A racing quadcopter carries its 200 g battery strapped against the underside of its lower plate. Design what goes between the two. It must stop the pack sliding and keep screw heads from denting its soft cells.

Measured from the plate's centre:

- The plate is 46 x 69 mm, with a 30 mm waist where the strap passes and a notch in each end that reaches in to y = ±25.5. Nothing may overhang its outline.
- Eight screw heads, 5.7 mm across and 1.65 mm high, stand on it at (±16, ±28) and (±7.7, ±20.8). They must stay reachable.
- A key passes through 4.5 mm holes at (±10, ±10).
- The plate has a 10 x 16 mm window in its middle.

At full throttle the pack pulls away from the plate with 28 N, which the strap takes. Hard landings press it on. 5,000 a year.

The pad has to grip and to hold the pack off the screw heads, so I cut it from self-adhesive rubber sheet. At 3 mm it stands 3 - 1.65 = 1.35 mm proud of the heads, which leaves something to squash when the craft lands on its pack.

The outline follows the plate exactly, waist included. That gives the most gripping area without an edge for the strap to peel. Each head sits in a 6.2 mm hole, 0.25 mm clear all round, so a screw comes out with the pad in place. The four key holes and the window repeat those of the plate.

All cuts go straight through, so one steel-rule die with tube punches makes the part in a stroke.

CAD program (FreeCAD, mm):

```python
"""Battery pad."""

import math
import FreeCAD as App
import Part
from FreeCAD import Vector

MOTOR_X, MOTOR_Y = 72, 76.5
STUD_X, STUD_Y = 16, 28  # outer arm screws
ARM_SCREW_PITCH = 11
PAD_T = 3
ARM_ANGLE = math.degrees(math.atan2(MOTOR_Y - STUD_Y, MOTOR_X - STUD_X))
BELLY_CORNER = [(15, 13, 14), (24.5, 29.5, 5), (15.5, 36, 5), (3, 25.5, 6)]
PLATE_WINDOW, KEY_HOLE = (10, 16, 3), 4.5
HEAD_HOLE = 6.2  # the pad rings each screw head and stands 1.35 proud of it
STACK_PITCH = 20
CORNERS = [(-1, 1), (-1, -1), (1, -1), (1, 1)]
STACK_HOLES = [(sx * STACK_PITCH / 2, sy * STACK_PITCH / 2) for sx, sy in CORNERS]
INNER_X = STUD_X - ARM_SCREW_PITCH * math.cos(math.radians(ARM_ANGLE))
INNER_Y = STUD_Y - ARM_SCREW_PITCH * math.sin(math.radians(ARM_ANGLE))
ARM_HOLES = [(sx * x, sy * y) for x, y in ((STUD_X, STUD_Y), (INNER_X, INNER_Y)) for sx, sy in CORNERS]


def rounded(corners):
    """A face through corners (x, y, radius)."""
    points = [Vector(x, y, 0) for x, y, _ in corners]
    arcs = []
    for i, (x, y, radius) in enumerate(corners):
        point = points[i]
        to_last = (points[i - 1] - point).normalize()
        to_next = (points(i + 1) if False else points[(i + 1) % len(points)]) - point
        to_next.normalize()
        half_angle = to_last.getAngle(to_next) / 2
        setback = radius / math.tan(half_angle)
        middle = (to_last + to_next).normalize() * (radius / math.sin(half_angle) - radius)
        arcs.append((point + to_last * setback, point + middle, point + to_next * setback))
    edges = []
    for i, (start, middle, end) in enumerate(arcs):
        edges.append(Part.Arc(start, middle, end).toShape())
        edges.append(Part.LineSegment(end, arcs[(i + 1) % len(arcs)][0]).toShape())
    return Part.Face(Part.Wire(edges))


def both_sides(half):
    """Corners of one side, and their mirror images across x = 0."""
    return half + [(-x, y, r) for x, y, r in half[::-1] if x]


def four_corners(corner):
    return both_sides([(x, -y, r) for x, y, r in corner[::-1]] + corner)


pad = rounded(four_corners(BELLY_CORNER)).extrude(Vector(0, 0, PAD_T))
width, length, radius = PLATE_WINDOW
cuts = [rounded(four_corners([(width / 2, length / 2, radius)])).extrude(Vector(0, 0, PAD_T))]
for x, y in ARM_HOLES:
    cuts.append(Part.makeCylinder(HEAD_HOLE / 2, PAD_T, Vector(x, y, 0)))
for x, y in STACK_HOLES:  # a key reaches the stack screws
    cuts.append(Part.makeCylinder(KEY_HOLE / 2, PAD_T, Vector(x, y, 0)))

result = pad.cut(cuts)
Part.show(result)
```
